A vehicle's drive wheel wears out at its rubber tread. We want tread and rim to come off the hub together, outward, with a hand key and without disturbing the sealed hub.

The datum is the seat, the outer face of the hub's end flange; distances are inboard or outboard of it.
- Hub: 127.94 mm across, from 4 to 46 mm inboard. The flange between is 127.5 mm across.
- Outboard, a step 104 mm across stands 9 mm high.
- M5 threads behind the flange on a 117 mm circle, one every 30 degrees.
- Tread: 150 mm outside, from 41 mm inboard to 9 mm outboard. It is moulded onto the rim and must neither walk off sideways nor creep round.

The wheel carries 4.9 kN and 45 N m at peak. Screw heads must not stand out beyond the tread. Make 800 a year.

The hub can back the rim, so the rim itself may be thin. It is a sleeve of 128 mm bore and 134 mm outside, a 3 mm wall, which leaves 8 mm for the tread. With 0.06 mm of play on the hub it centres there and slides off by hand.

A lip 9 mm thick, with a 104.5 mm bore round the hub's step, rests on the seat and ends flush with the tread. Six M5 screws hold it. Their heads sink 5.4 mm, and 3.6 mm of lip stays under them.

Three grooves, 4 mm wide and 1 mm deep, stop the tread from walking off. Knurling between them stops it from creeping round.

The rim is turned from thick 6061-T6 tube. Grooves and knurl are made while the wall is still thick, since the knurling tool would push a 3 mm wall in. Blasting and primer prepare it for the rubber.

CAD program (CadQuery, mm):

```python
"""Rim. Grooved against the tread's walking off, and knurled between the grooves against its creeping round; the knurl is not modelled.
z = 0 is the inboard end, +Z points outboard, and the lip rests on the hub's seat at z = 41."""

import cadquery as cq
from cadquery.selectors import RadiusNthSelector

CLEAR = {3: 3.4, 4: 4.5, 5: 5.5, 6: 6.6}
COUNTERBORE = {3: (6.5, 3.1), 4: (8, 4.1), 5: (9.5, 5.4), 6: (11, 6.5)}
LEAD_IN, EDGE_BREAK = 0.5, 0.3
WHEEL_W = 50
RIM_D, RIM_BORE, RIM_LIP_T, RIM_LIP_BORE, RIM_EDGE = 134, 128, 9, 104.5, 1
RIM_PCD = 117
RIM_PHASE = -15
RIM_GROOVE_D, RIM_GROOVE_W, RIM_GROOVES = 132, 4, (7, 23, 39)  # they key the tread


rim = (
    cq.Workplane("XY")
    .circle(RIM_D / 2)
    .extrude(WHEEL_W)
    .edges("%CIRCLE")
    .chamfer(RIM_EDGE)
    .faces(">Z")
    .workplane()
    .hole(RIM_LIP_BORE)
    .faces("<Z")
    .workplane()
    .hole(RIM_BORE, WHEEL_W - RIM_LIP_T)
)

# Lead-ins at the inboard ends of both bores, and the lip's outboard edge
rim = rim.edges(RadiusNthSelector(0)).edges("<Z").chamfer(LEAD_IN)
rim = rim.faces("<Z").edges(RadiusNthSelector(0)).chamfer(LEAD_IN)
rim = rim.faces(">Z").edges(RadiusNthSelector(0)).chamfer(EDGE_BREAK)

for z in RIM_GROOVES:
    groove = (
        cq.Workplane("XY", origin=(0, 0, z))
        .circle(RIM_D / 2)
        .circle(RIM_GROOVE_D / 2)
        .extrude(RIM_GROOVE_W)
    )
    rim = rim.cut(groove)

# Counterbored screw holes through the lip
rim = (
    rim.faces(">Z")
    .workplane(origin=(0, 0, WHEEL_W))
    .polarArray(RIM_PCD / 2, RIM_PHASE, 360, 6)
    .cboreHole(CLEAR[5], *COUNTERBORE[5], depth=RIM_LIP_T)
)
rim = rim.faces(">Z").edges(RadiusNthSelector(0)).chamfer(EDGE_BREAK)

result = rim
```
